Two of these hang from a yoke and carry a tilting broadcast camera between them; 40 are needed a year.

Heights are from the arm's lower end:
- The upper joint's shoulder is at 254 mm. Its spigot, two halves of 25.5 x 17.75 mm that the screws draw apart, comes 42 mm down into the arm.
- The lower bearing block has a spigot of 25.5 x 35.5 mm, 42 mm long.
- M4 screws enter both spigots from front and back, at 10, 32, 221 and 247 mm.
- Motor and camera cables come down inside from the top and leave on the outer side at 84 mm, through a grommet that needs an 18 mm hole.
- The camera cage turns past, 19 mm inward of the arm's centre line. Two screw heads on its side stand 2.2 mm nearer and pass the arm too.
- The tilt drive twists the lower end fore and aft with up to 11 N·m. It may not lean by more than 0.1°.
- Used in rain; low weight matters.

With spigots at both ends and cables inside, the arm is a tube. Extruded 6063 of 40 x 30 mm with 2 mm walls has a 36 x 26 mm inside, which fits both spigots with room for the extrusion's tolerance. It needs only sawing to 254 mm, drilling and a powder coat.

The 40 mm side runs fore and aft, where the tilt drive twists. There the second moment of area is 58,900 mm⁴. A torque of 11 N·m turns the lower end by 11,000 × 254 / (69,000 × 58,900) = 0.0007 rad, or 0.04°. The stress is about 4 MPa, so stiffness decides and not strength. The tube weighs about 180 g; a solid bar of the same outline would weigh over 800 g.

The inner face lies 15 mm from the centre line and leaves 4 mm to the cage's side and 1.8 mm to its screw heads. Screw holes of 4.5 mm go through front and back walls in one pass. The 18 mm cable hole is in the outer wall only.

The part in FreeCAD (millimetres):

```python
"""Yoke arm, upright along z with its middle at z = 0, so its lower end is at z = -127. The outer side faces +x; y runs fore and aft.

YOKE_Z, TILT_Z and YOKE_GROMMET_Z are heights in the whole product, where the arm's lower end is at -639.
"""

import FreeCAD as App
import Part
from FreeCAD import Vector

CLEAR = {3: 3.4, 4: 4.5, 5: 5.5, 6: 6.6, 8: 9}
GROMMET_HOLE = 18
TUBE, WALL, TUBE_R = 40, 2, 2
YOKE_Z = -370
YOKE_W = 30
TILT_Z = -675
YOKE_GROMMET_Z = -555
YOKE_CORNER = dict(width=YOKE_W, screws=(22, 48), thread=4, way=11, bend=22)
TILT_BLOCK_UP = 36
TILT_SPIGOT_SCREWS = (10, 32)


def slab(across, along, z0, z1, r=0):
    block = Part.makeBox(across, along, z1 - z0, Vector(-across / 2, -along / 2, z0))
    if r:
        upright = [e for e in block.Edges if abs(e.BoundBox.ZLength - (z1 - z0)) < 0.01]
        block = block.makeFillet(r, upright)
    return block


def bore(shape, places, z, d, depth):
    """Holes that run down the z axis from each place."""
    for place in places:
        shape = shape.cut(Part.makeCylinder(d / 2, depth, place, -z))
    return shape


def tube(width, length):
    """Box section along z, width in x."""
    outer = slab(width, TUBE, -length / 2, length / 2, r=TUBE_R)
    return outer.cut(slab(width - 2 * WALL, TUBE - 2 * WALL, -length / 2, length / 2))


def corner_holes(shape, corner, length, ends):
    heights = [end * (length / 2 + corner["width"] / 2 - s) for end in ends for s in corner["screws"]]
    return bore(shape, [Vector(0, TUBE / 2, z) for z in heights], Vector(0, 1, 0), CLEAR[corner["thread"]], TUBE)


def wall_holes(shape, x, heights, d):
    return bore(shape, [Vector(x, 0, z) for z in heights], Vector(x, 0, 0), d, WALL)


YOKE_ARM_L = YOKE_Z - YOKE_W / 2 - TILT_Z - TILT_BLOCK_UP
YOKE_ARM_MID = TILT_Z + TILT_BLOCK_UP + YOKE_ARM_L / 2

arm = tube(YOKE_W, YOKE_ARM_L)
arm = corner_holes(arm, YOKE_CORNER, YOKE_ARM_L, ends=[1])
arm = bore(arm, [Vector(0, TUBE / 2, z - YOKE_ARM_L / 2) for z in TILT_SPIGOT_SCREWS], Vector(0, 1, 0), CLEAR[4], TUBE)
arm = wall_holes(arm, YOKE_W / 2, [YOKE_GROMMET_Z - YOKE_ARM_MID], GROMMET_HOLE)

result = arm
Part.show(result)
```
